- Upper leg link of a squatting toy robot: it joins a driven hip shaft to the knee and hides the leg's wires.
- Datum: hip axis; sideways distances from the robot's middle plane.
- Hip shaft: 5 mm hexagon, ends 31.4 mm out, with an M2.5 thread in its end. Round it the gear case offers a bearing bore of 9.2 mm, slightly tapered, from 28.4 in to 23.5 mm, with free space behind it as far as 20 mm.
- Knee axis: 77 mm below and 11 mm behind. The outer shin has a bearing socket of 7.8 mm from 36.2 to 43.8 mm out.
- Between the shin's two sides there is room from 28.7 to 36.2 mm.
- Straight leg: a stop on the inner shin, 3 mm high and reaching 34 mm out, meets the thigh's rear wall 13.9 mm behind and 59 mm below the hip axis.
- A separate liner, 1.3 mm thick, closes the inner side and carries the inner knee journal.
- Wires: a bundle of 2.4 mm enters beside the hip and leaves along the knee axis, outward.
- Load: 1.2 N m at the hip, possibly all on this leg, and then about 80 N across the knee axis, at worst nearly all of it on the outer socket; 70° of swing.
- Visible, indoors. 100,000 a year.

Wires have to be laid in before the leg is closed, so the thigh is an open ABS tray, 7.1 mm deep with 1.4 mm walls. The liner turns it into a box.

At the hip, one hub does two jobs. Its outside, about 9 mm, turns in the gear case with 0.2 mm of play. Inside, a hexagon socket 10.4 mm deep takes the torque from the shaft, with a lead-in to find it. A screw from outside clamps on a 1.6 mm floor beyond the shaft's end. Three ribs spread the hub's load into the tray.

At the knee, the outer journal has to take the 80 N. It is 7.6 mm across with a 4.8 mm bore, so the wires leave through it. Bending gives 80 × 3.9 / 36 ≈ 8.7 MPa, which is low for ABS.

Two short ribs hold the wire bundle halfway down, and two bosses with 2 mm holes place the liner. Everything opens sideways, so the mould needs no slides.

The model, in build123d:

```python
"""Left thigh. X to the rear, Y up, Z outward from the robot's middle plane; the hip axis is at X 14, Y 175."""

import math
from functools import cache
from build123d import *

def toward(start, length, angle):
    return start[0] + length * math.cos(math.radians(angle)), start[1] + length * math.sin(math.radians(angle))


def laid(origin, angle, points):
    """Points given along and across a line that leaves origin at angle."""
    return [(*toward(toward(origin, p[0], angle), p[1], angle + 90), *p[2:]) for p in points]


def rect(x0, x1, y0, y1, r=0.4):
    return [(x0, y0, r), (x1, y0, r), (x1, y1, r), (x0, y1, r)]


KNEE = (25, 98)
HIP = (14, 175)
DRAFT = 1
RIB_DRAFT = 0.6
BOSS = 4.2
PEG = 2
ORIGIN = (0, 0)
SEAM = 28.5
OUTER_STUB = (7.6, 43.5)
STUB_BORE = 4.8
THIGH_IN, THIGH_OUT, THIGH_WALL, LINER = 28.9, 36, 1.4, 1.3
THIGH = [(3, 186, 10.9), (3.2, 155, 80), (7.8, 128, 1.5), (13, 125.6, 3), (17.6, 118.5, 8), (17.5, 90.5, 7.4), (32.7, 90.5, 7.4), (32.4, 101, 6), (27.8, 110, 8), (27.9, 125, 40), (30.8, 151, 30), (24, 186, 10.4)]
THIGH_FACET = [(27, 177.5, 0.5), (14.5, 167, 1), (14.1, 163, 1), (20, 152.2, 1), (34, 151.5, 0.5)]
THIGH_PEGS, HUB_RIBS = [(13, 160), (18, 136)], ((135, 10.2), (200, 11), (266, 14))  # ribs: angle, length
LEAD_GRIP = (23.3, 143)
LEAD_BUNDLE = 2.4
HUB_D, HUB_IN, SHAFT_HEX, SHAFT_END, HIP_SEAT = 9, 21, 5, 31.4, 33


def bends(outline):
    """For each corner: the directions in and out, and the angle that it turns by."""
    ways = [(Vector(*b[:2]) - Vector(*a[:2])).normalized() for a, b in zip(outline, outline[1:] + outline[:1])]
    return [(a, b, math.atan2(a.cross(b).Z, a.dot(b))) for a, b in zip(ways[-1:] + ways, ways)]


def fitted(outline):
    """The outline with radii that its sides have room for."""
    need = [p[2] * math.tan(abs(turn) / 2) for p, (_, _, turn) in zip(outline, bends(outline))]
    share = [min(1, (math.dist(outline[k - 1][:2], p[:2]) - 0.1) / (need[k - 1] + need[k])) for k, p in enumerate(outline)]
    return [(*p[:2], p[2] * min(a, b), *p[3:]) for p, a, b in zip(outline, share, share[1:] + share[:1])]


def inset(outline, by):
    """The outline moved inward by one size, or by one for each corner."""
    outline = fitted(outline)
    steps = by if isinstance(by, list) else [by] * len(outline)
    hand, out = math.copysign(1, sum(turn for _, _, turn in bends(outline))), []
    for p, (a, b, turn), step in zip(outline, bends(outline), steps):
        move = Vector(0, 0, hand).cross((a + b).normalized()) * step / math.cos(turn / 2)
        out.append((p[0] + move.X, p[1] + move.Y, max(p[2] - step * math.copysign(1, turn * hand), min(p[2], 0.3)), *p[3:]))
    return out


def contour(outline, z):
    """The outline as lines and arcs at the height z."""
    outline, arcs = fitted(outline), []
    for p, (a, b, turn) in zip(outline, bends(outline)):
        corner, leg = Vector(p[0], p[1], z), p[2] * math.tan(abs(turn) / 2)
        arcs.append((corner - a * leg, corner + (b - a).normalized() * p[2] * (1 / math.cos(turn / 2) - 1), corner + b * leg))
    return Wire([e for arc, after in zip(arcs, arcs[1:] + arcs[:1]) for e in (Edge.make_three_point_arc(*arc), Edge.make_line(arc[2], after[0]))])


def pad(outline, z0, z1, edge=0, rise=0, wall=0, draft=DRAFT):
    """A drafted extrusion from z0 to z1, its far edge rounded over edge and rise. With wall: the room inside it."""
    way, slope = math.copysign(1, z1 - z0), math.tan(math.radians(draft))
    rise = max((rise or edge) - wall, 0.4) if edge else 0
    reach = [max((p[3] if len(p) > 3 else edge) - wall, 0.4) for p in outline]
    height = abs(z1 - z0) - wall - rise
    start = -0.5 if wall else 0
    wires = [contour(inset(outline, wall + h * slope), z0 + way * h) for h in (start, height)]
    if not edge:
        return Solid.make_loft(wires, ruled=True)
    turns = [math.radians(t) for t in (5, 22, 39, 56, 73, 88)]
    rows = [((math.cos(turns[0]) - math.cos(t)) / (math.cos(turns[0]) - math.cos(turns[-1])), (math.sin(t) - math.sin(turns[0])) / (math.sin(turns[-1]) - math.sin(turns[0]))) for t in turns[1:]]
    crown = [wires[1]] + [contour(inset(outline, [wall + height * slope + r * f for r in reach]), z0 + way * (height + rise * g)) for f, g in rows]
    faces = [f for part in (Solid.make_loft(wires, ruled=True), Solid.make_loft(crown)) for f in part.faces()]
    return Solid(Shell([f for f in faces if abs(f.center().Z - z0 - way * height) > 1e-4])).fix()


def turned(profile, at=ORIGIN):
    """A solid of revolution about Z from (radius, z) corners; a third number rounds the corner."""
    face = Face(Wire.make_polygon([(p[0], 0, p[1]) for p in profile]))
    for p in profile:
        if len(p) > 2:
            face = face.fillet_2d(p[2], [face.vertices().sort_by_distance((p[0], 0, p[1]))[0]])
    return Pos(*at) * Solid.revolve(face, 360, Axis.Z)


def post(at, d, z0, z1, edge=0, draft=RIB_DRAFT):
    """A round boss or cored hole, d across at z0 and narrower at z1."""
    tip = d / 2 - abs(z1 - z0) * math.tan(math.radians(draft))
    return turned([(0, z0), (d / 2, z0), (tip, z1, edge) if edge else (tip, z1), (0, z1)], at)


def hole(at, d, z0, z1, lead=0, draft=0):
    """A parallel hole or peg. lead: a lead-in at the hole's mouth z0, or, if negative, on the peg's tip z1."""
    r, step = d / 2, math.copysign(abs(lead), z1 - z0)
    end = r - (abs(z1 - z0) - abs(lead)) * math.tan(math.radians(draft))
    side = [(r + lead, z0), (r, z0 + step), (end, z1)] if lead > 0 else [(r, z0), (end, z1 - step), (end + lead, z1)] if lead else [(r, z0), (end, z1)]
    return turned([(0, z0), *side, (0, z1)], at)


def cored(at, d, z0, z1, lead=0.2):
    """The same with draft, for deep ones."""
    return hole(at, d, z0, z1, lead, RIB_DRAFT)


def lead_in(at, d, z, way):
    """A 45 degree cone, d across, in the mouth of a hexagon socket."""
    return post(at, d, z, z + way * d / 6, draft=45)


def hexagon(flats, z0, z1, at=ORIGIN, draft=0):
    """flats holds at z1; with draft it is wider at z0."""
    sizes = ((flats + 2 * abs(z1 - z0) * math.tan(math.radians(draft)), z0), (flats, z1))
    return Solid.make_loft([Wire.make_polygon([(*toward(at, size / math.sqrt(3), 60 * k), z) for k in range(6)]) for size, z in sizes], ruled=True)


def join(*features):
    add(list(features), clean=False)


def cut(*features):
    add(list(features), mode=Mode.SUBTRACT, clean=False)


@cache
def thigh_skin(wall=0):
    return pad(THIGH, THIGH_IN, THIGH_OUT, 3, 3, wall)


@cache
def make_left_thigh():
    roof = THIGH_OUT - 1
    with BuildPart() as thigh:
        join(thigh_skin())
        cut(thigh_skin(THIGH_WALL), pad(THIGH_FACET, THIGH_OUT + 1, THIGH_OUT - 0.35, draft=30))
        join(post(HIP, HUB_D + 0.15, roof, HUB_IN, 0.4), *[post(at, BOSS + 0.2, roof, THIGH_IN + LINER) for at in THIGH_PEGS])
        ribs = [*[laid(HIP, a, rect(4, r, -0.5, 0.5, 0.2)) for a, r in HUB_RIBS], *[laid(LEAD_GRIP, a, rect(LEAD_BUNDLE / 2, LEAD_BUNDLE / 2 + 1, -2, 2)) for a in (0, 180)]]
        join(*[pad(rib, roof, THIGH_IN + LINER + 0.1, draft=RIB_DRAFT) & thigh_skin(THIGH_WALL / 2) for rib in ribs])
        join(cored(KNEE, OUTER_STUB[0], THIGH_OUT - 0.2, OUTER_STUB[1], -0.4))  # the leads pass through it
        cut(hexagon(SHAFT_HEX + 0.02, HUB_IN, SHAFT_END, HIP, RIB_DRAFT), lead_in(HIP, SHAFT_HEX + 1.7, HUB_IN, 1), hole(HIP, 2.8, SEAM, THIGH_OUT), post(HIP, 5.5, THIGH_OUT + 1, HIP_SEAT))
        cut(cored(KNEE, STUB_BORE, THIGH_OUT - THIGH_WALL, OUTER_STUB[1], 0.6), *[cored(at, PEG, THIGH_IN + LINER, roof - 0.6) for at in THIGH_PEGS])
    return thigh.part


result = make_left_thigh()
```
